This is the top cover of a small quadcopter, and it also stops the four folding arms. Datum: body centre on the joint with the lower shell, z up, lens toward −y.

- Pivots at x, y = ±15.75. A 3.4 mm post ends at z 0.6; a 1.4 mm tapping screw comes up through it to z 3.4.
- Each arm's ring lies 0.1 mm under the joint. A dog on it, radii 2.7 to 3.75, up to z 1.8, spans 30° to 100° from the outward diagonal and turns 110° anticlockwise. Stop it at both ends against 45 N.
- Camera neck 5.6 mm, axis z −1.3, in a 1.2 mm gap behind y −14.9. Behind the gap, on the same axis, a holder 6.5 mm square and 3 mm deep.
- Charge socket 4.25 mm wide, to z 1.7, mouth at x −13.1.
- Flight board's top at z −1.7, to be kept down on the lower shell's four pegs, 1.1 mm thick, which pass through it up to z −0.1 at x ±11.7, y ±6.6.
- Foam pad, 4 mm square, at (−4.3, 0), top z 1.
- Propellers sweep above z 6.5 over the pivots.
- 100,000 a year, moulded without slides.

The stops set the form of the four corners. Each pivot gets a round boss, 9.6 mm across, with a ring-shaped groove for the dog. Two webs, 1.2 mm thick, cross the groove where the swing ends and take the 45 N. In the middle is a seat 0.6 mm deep for the post, and above it a 1.12 mm pilot hole up to z 4, which leaves room beyond the screw's tip. The boss ends in a low pyramid at z 5.1, under the propellers.

I choose injection-moulded ABS, tough and stiff in a 1 mm wall. The faceted crown is one surface with the hood over the camera and the roof over the socket. Both windows run down to the joint, so the mould's core can form them without a slide.

Four pins end 0.05 mm above the flight board and keep it down. A short ring under the crown gives the foam pad its flat face.

The part in build123d (millimetres):

```python
"""Upper shell. The joint with the lower shell is at z = 18 here, so every z is 18 more than in the brief."""

import math
from build123d import *

DIAGONAL = 45
PIVOT = 15.75  # the four pivots stand on a square of twice this
FOLD = 110  # each arm folds anticlockwise
CORNERS = {"rear left": 0, "rear right": 90, "front right": 180, "front left": 270}
WALL = 1
INSIDE_R = 0.3
DRAFT = 1
SEAM = 18  # where the shells meet
WAIST, TAIL_Y, HOOD_Y, HOOD_W = 13.5, 14.2, 14.8, 8.8
SIDE_FLANK = [(15, -11), (15, -8), (WAIST, 0), (15.8, 10.8)]
REAR_FLANK = [(11, 15), (4.5, 15.1), (0, TAIL_Y), (-10.8, 16.1)]
FRONT_FLANK = [(-11, -15), (-HOOD_W / 2, -HOOD_Y), (HOOD_W / 2, -HOOD_Y), (10.8, -16.1)]
FLANKS = [SIDE_FLANK, REAR_FLANK, [(-x, -y) for x, y in SIDE_FLANK], FRONT_FLANK]
APEX = (0, 0, 26)
VALLEY = (7.8, 0, 24)
KNEE = (8.2, 8.2, 24.3)
KNEE_SIDE_XY = (11, 6.5)
RIDGE_END = (12.4, 12.4, 21.3)
LEDGE_Z = 19
CLIFF_FOOT = (11.7, 0, LEDGE_Z)
HOOD_Z = 21
ROOF_W, ROOF_X, ROOF_Z = 8.4, 13.9, 20.8
ROOF_NOTCH_W, ROOF_NOTCH_X = 2.9, 12.1
DECK_W, DECK_Y, DECK_Z = 18, 13.3, 21.6
BADGE = [(-7.7, DECK_Y), (0, 9.95), (7.7, DECK_Y)]
BADGE_H = 0.25
TAIL_W = 11.6
PLUG_W, PLUG_Z = 5.2, 19.9  # opening for the charging plug
BOSS_R, RIM_W, RIM_Z = 4.8, 0.8, 21.8
GEM_R, GEM_TIP_R, GEM_Z, GEM_TIP_Z = 3.65, 0.85, 21.1, 23.1
POST_D = 3.4
POST_TOP = 18.6
STUD_R, BOSS_ROOM_R, BOSS_ROOM_Z = 2.55, 3.9, 20.2  # inside the upper boss: the stud that takes the post, and the dog's room
PILOT_D, PILOT_TOP = 1.12, 22  # for 1.4 mm tapping screws
TUB_CORNER = 17.5  # from the middle to the lower shell's corner walls, along the diagonals
PEG_X = 11.7
PIN_Y, PIN_D = 5.1, 1.4  # the upper shell's pins bear on the board beside its holes
DOG_FROM = 30
DOG_TO = 100
LENS_Z = 16.7
CAMERA_W = 6.5
CAMERA_NECK_D = 5.6
CAMERA_PLAY = 0.1  # to the hood and the window
BOARD_T = 0.8
FLIGHT_Z = 15.5
FLIGHT_TOP = FLIGHT_Z + BOARD_T
BARO_AT, BARO_SIZE, BARO_PAD_W, BARO_PAD_T = (-4.3, 0), (2.5, 2, 0.95), 4, 2.5
BARO_SEAT_Z = FLIGHT_TOP + BARO_SIZE[2] + 0.7 * BARO_PAD_T
UP = (Align.CENTER, Align.CENTER, Align.MIN)


def pivot(corner):
    """The frame of an open arm: on its pivot axis, x along the arm."""
    return Rot(0, 0, CORNERS[corner]) * Pos(PIVOT, PIVOT) * Rot(0, 0, DIAGONAL)


PIVOTS = [pivot(corner) for corner in CORNERS]


def cut_back(end, inner):
    """Where a flank's last edge meets the lower shell's corner wall; not used for this part."""
    a, b = (abs(x) + abs(y) for x, y in (end, inner))
    return Vector(end) + (Vector(inner) - Vector(end)) * ((a - TUB_CORNER * math.sqrt(2)) / (a - b))


def body_plan(z, inset=0, corner_walls=False):
    points = []
    for a, b, c, d in FLANKS:
        points += [cut_back(a, b), Vector(b), Vector(c), cut_back(d, c)] if corner_walls else map(Vector, (a, b, c, d))
    inward = [Vector(0, 0, 1).cross(p - points[i - 1]).normalized() for i, p in enumerate(points)]
    mitres = [(m + n) / (1 + m.dot(n)) for m, n in zip(inward, inward[1:] + inward[:1])]
    with BuildSketch(Plane.XY.offset(z)) as plan:
        Polygon(*[p + mitre * inset for p, mitre in zip(points, mitres)], align=None)
    return plan.sketch


def turned(*profile):
    """A body of revolution about z from (radius, z) points; a third number rounds that corner."""
    with BuildPart() as body:
        with BuildSketch(Plane.XZ) as section:
            Polygon(*[p[:2] for p in profile], align=None)
            for r, z, rounding in (p for p in profile if len(p) == 3):
                fillet(section.vertices().sort_by_distance((r, z))[0], rounding)
        revolve(axis=Axis.Z)
    return body.part


def facet(a, b, c):
    normal = (Vector(b) - Vector(a)).cross(Vector(c) - Vector(a))
    return Plane(a, z_dir=normal if normal.Z > 0 else -normal)


def star(inset=0):
    """The faceted crown above the seam; with an inset, the room inside it."""
    plan, top = body_plan(SEAM, inset), facet(APEX, VALLEY, KNEE)
    knee_side = tuple(top.intersect(Axis((*KNEE_SIDE_XY, 0), (0, 0, 1))))
    facets = [(APEX, VALLEY, KNEE), (KNEE, knee_side, RIDGE_END), (VALLEY, knee_side, CLIFF_FOOT)]
    with BuildPart() as point:
        with Locations((0, 0, SEAM)):
            Box(2 * PIVOT, 2 * PIVOT, APEX[2], align=Align.MIN)
        for corners in facets + [[(y, x, z) for x, y, z in f] for f in facets]:
            split(bisect_by=facet(*corners).offset(-inset), keep=Keep.BOTTOM)
    with BuildPart() as crown:
        with PolarLocations(0, 4):
            add(point.part)
        extrude(plan, APEX[2], dir=(0, 0, 1), mode=Mode.INTERSECT)
    return crown.part


def pivot_boss():
    """Round boss with a beaded rim and an eight-sided pyramid."""
    bead_z, top_r = RIM_Z - RIM_W / 2, BOSS_R - 0.05
    with BuildPart() as boss:
        with BuildSketch(Plane.XZ):
            with BuildLine():
                Polyline((top_r - RIM_W, bead_z), (top_r - RIM_W - 0.05, GEM_Z), (0, GEM_Z), (0, SEAM), (BOSS_R, SEAM), (top_r, bead_z))
                ThreePointArc((top_r, bead_z), (top_r - RIM_W / 2, RIM_Z), (top_r - RIM_W, bead_z))
            make_face()
        revolve(axis=Axis.Z)
        for z, radius in ((GEM_Z, GEM_R), (GEM_TIP_Z, GEM_TIP_R)):
            with BuildSketch(Plane.XY.offset(z)):
                RegularPolygon(radius, 8)
        loft(ruled=True)
    return boss.part


def lens_window():
    """The hole for the camera's neck; below the seam it runs straight up, so that the camera drops in."""
    radius = CAMERA_NECK_D / 2 + CAMERA_PLAY
    with BuildPart() as window:
        with BuildSketch(Plane.XZ.offset(HOOD_Y - WALL - 0.5)):
            with Locations((0, LENS_Z)):
                Circle(radius)
                Rectangle(2 * radius, SEAM - LENS_Z, align=(Align.CENTER, Align.MIN))
        extrude(amount=WALL + 1)
    return window.part


def socket_window():
    with BuildPart() as window:
        with BuildSketch(Plane.YZ.offset(-ROOF_X - 0.5)):
            with Locations((0, SEAM)):
                Trapezoid(PLUG_W, PLUG_Z - SEAM, 85, align=(Align.CENTER, Align.MIN))
        extrude(amount=6.5)
    return window.part


def crown_room():
    """The room under the star, the hood and the rear deck."""
    under_star = star(WALL)
    with BuildPart() as room:
        add(under_star)
        with Locations((0, DECK_Y - WALL - 0.1, SEAM)):
            Box(TAIL_W + 2 * WALL, 5, 2.9, align=(Align.CENTER, Align.MIN, Align.MIN), mode=Mode.SUBTRACT)
            Box(TAIL_W + 2 * WALL, 5, DECK_Z - WALL - SEAM, align=(Align.CENTER, Align.MAX, Align.MIN))
        with Locations((0, -HOOD_Y + WALL, SEAM)):
            Box(CAMERA_W + 0.3, 6, LENS_Z + CAMERA_W / 2 + CAMERA_PLAY - SEAM, align=(Align.CENTER, Align.MIN, Align.MIN))
    return room.part


def boss_room():
    """Inside an upper boss: the dog's room with a web at each end of its swing, the post's seat and the screw's pilot."""
    groove = turned((STUD_R, SEAM), (BOSS_ROOM_R, SEAM), (BOSS_ROOM_R - 0.04, BOSS_ROOM_Z, INSIDE_R), (STUD_R + 0.04, BOSS_ROOM_Z, INSIDE_R))
    seat_r, pilot_r = POST_D / 2 + 0.05, PILOT_D / 2
    seat = turned((0, SEAM), (seat_r + 0.1, SEAM), (seat_r, SEAM + 0.1), (seat_r, POST_TOP), (pilot_r + 0.2, POST_TOP), (pilot_r, POST_TOP + 0.2), (pilot_r, PILOT_TOP), (0, PILOT_TOP))
    with BuildPart() as room:
        add(groove)
        for turn, side in ((DOG_FROM, Align.MAX), (DOG_TO + FOLD, Align.MIN)):
            with Locations(Location((0, 0, SEAM), (0, 0, turn))):
                Box(BOSS_R, 1.2 * WALL, RIM_Z - SEAM, align=(Align.MIN, side, Align.MIN), mode=Mode.SUBTRACT)
        add(seat)
    return room.part


crown, room, boss, windows = star(), crown_room(), pivot_boss(), [lens_window(), socket_window()]
mid_wall, dog_room, seat_r = star(WALL / 2), boss_room(), BARO_PAD_W / 2
pad_seat = turned((seat_r - 0.85, BARO_SEAT_Z), (seat_r, BARO_SEAT_Z), (seat_r + 0.07, APEX[2]), (seat_r - 0.92, APEX[2]))
with BuildPart() as pins:
    with Locations((0, 0, FLIGHT_TOP + 0.05)):
        with GridLocations(2 * PEG_X, 2 * PIN_Y, 2, 2):
            Cone(PIN_D / 2, PIN_D / 2 + 0.15, 8, align=UP)
    with Locations(BARO_AT):
        add(pad_seat)
    add(mid_wall, mode=Mode.INTERSECT)
    with Locations((0, 0, FLIGHT_TOP + 0.05)):
        with GridLocations(2 * PEG_X, 2 * PIN_Y, 2, 2):
            Cone(PIN_D / 2, PIN_D / 2 + 0.045, 2.4, align=UP)
with BuildPart() as shell:
    add(crown)
    extrude(body_plan(SEAM), LEDGE_Z - SEAM, dir=(0, 0, 1))
    with Locations((0, DECK_Y, SEAM)):
        Box(TAIL_W, 3, 2, align=(Align.CENTER, Align.MIN, Align.MIN), mode=Mode.SUBTRACT)
    # camera hood, socket roof and rear deck
    with BuildSketch(Plane.XY.offset(SEAM)):
        with Locations((0, -HOOD_Y + 3)):
            RectangleRounded(HOOD_W, 6, 0.5)
    extrude(amount=HOOD_Z - SEAM, taper=DRAFT)
    with BuildSketch(Plane.XY.offset(SEAM)):
        with Locations((-ROOF_X + 2, 0)):
            Rectangle(4, ROOF_W)
    extrude(amount=ROOF_Z - SEAM, taper=DRAFT)
    with BuildSketch(Plane.XY.offset(SEAM)):
        with Locations((0, DECK_Y - 2.5)):
            Rectangle(DECK_W, 5)
    extrude(amount=DECK_Z - SEAM, taper=DRAFT)
    with BuildSketch(Plane.XY.offset(DECK_Z)):
        Polygon(*[(x, y - 0.1) for x, y in BADGE], align=None)
    extrude(amount=BADGE_H, dir=(0, 0, 1))
    add(room, mode=Mode.SUBTRACT)
    add(windows, mode=Mode.SUBTRACT)
    with Locations((-ROOF_NOTCH_X, 0, SEAM)):
        Box(3, ROOF_NOTCH_W, 3, align=(Align.MAX, Align.CENTER, Align.MIN), mode=Mode.SUBTRACT)
    # pivot bosses
    with Locations(*PIVOTS):
        add(boss)
        add(dog_room, mode=Mode.SUBTRACT)
    # pins that keep the flight board on its pegs, and the ring that the barometer's pad is stuck to
    add(pins.part)

result = shell.part
```
